Design the moving contact of a 30 A, 575 V knife switch, three to a unit, 6,000 a year.

It turns through 45 degrees on a 6 mm pivot, on a shoulder 3.8 mm long that it shares with a wave washer pressed to 0.8 mm. The fixed jaw is centred 70 mm from the pivot and is 12 mm long. Its two bronze leaves stand 1.6 mm apart when free and touch the blade from 1.5 mm above to 3.5 mm below the pivot's level; the blade comes in from above.

An insulating bar, 6 mm thick, ties the three blades together. Its near face is 19 mm from the pivot, and its slots may be up to 16 mm high. The bar must not slide along the blade either way. Keep the current under 2 A/mm² everywhere.

Copper carries the current and tin keeps the sliding faces clean. The pivot's shoulder leaves 3 mm for thickness, which also spreads each jaw leaf by 0.7 mm and so makes the contact pressure.

A 3 mm edge would land on leaves only 1.6 mm apart. So I grind the leading edge from both sides to 1 mm, at 16 degrees. The bevel is 3.5 mm wide and ends just where the leaves touch, which leaves them flat metal. The blade is 78 mm long from the pivot, 2 mm past the jaw.

The body is 14 mm wide. Near the pivot it widens to a 23 mm shoulder, against which the tie bar rests; a 3 mm cross hole beyond the bar takes a pin that holds it there. At that hole 11 × 3 = 33 mm² remain, so 0.9 A/mm². Laser cutting gives the outline without a die.

CAD program (build123d, mm):

```python
"""Blade."""

from math import cos, radians, sin
from build123d import *

PIN_D = 6
BLADE = (78, 14, 3)
BEVEL_FROM, BEVEL_EDGE, BEVEL_ANGLE = 56, 1, 16  # the knife edge is thinner than the free gap of its jaw
TIE_AT, TIE = 19, (174, 26, 6)
TIE_PIN_AT = (TIE_AT + TIE[2] + 1.5, -3)


def polar(r, angle):
    return r * cos(radians(angle)), r * sin(radians(angle))


def patch(x0, x1, y0, y1, r=0, mode=Mode.ADD):
    """A rectangle from edge to edge in the open sketch."""
    with Locations(((x0 + x1) / 2, (y0 + y1) / 2)):
        size = abs(x1 - x0), abs(y1 - y0)
        return RectangleRounded(*size, r, mode=mode) if r else Rectangle(*size, mode=mode)


def holes(d, *places):
    """Through holes in the open part."""
    with Locations(*places):
        Hole(d / 2)


bevelled = True

length, width, t = BLADE
with BuildPart() as blade:
    with BuildSketch() as outline:
        patch(0, length, -width / 2, width / 2, 3)
        Polygon((-9, -9), (12, -9), (TIE_AT, -11.5), (TIE_AT, 11.5), (12, 9), (-9, 9), align=None)  # the tie bar lies against this shoulder
        fillet(outline.vertices().group_by(Axis.X)[0], 8)
    extrude(amount=t / 2, both=True)
    holes(PIN_D + 0.15, (0, 0))
    holes(3, TIE_PIN_AT)
    if bevelled:
        with BuildSketch(Plane.YZ.offset(BEVEL_FROM)):
            with Locations((-width / 2, BEVEL_EDGE / 2)):
                Polygon((0, 0), polar(width / 2, BEVEL_ANGLE), (0, t), align=None)
            mirror(about=Plane.XZ)
        extrude(amount=length, mode=Mode.SUBTRACT)

result = blade.part
```
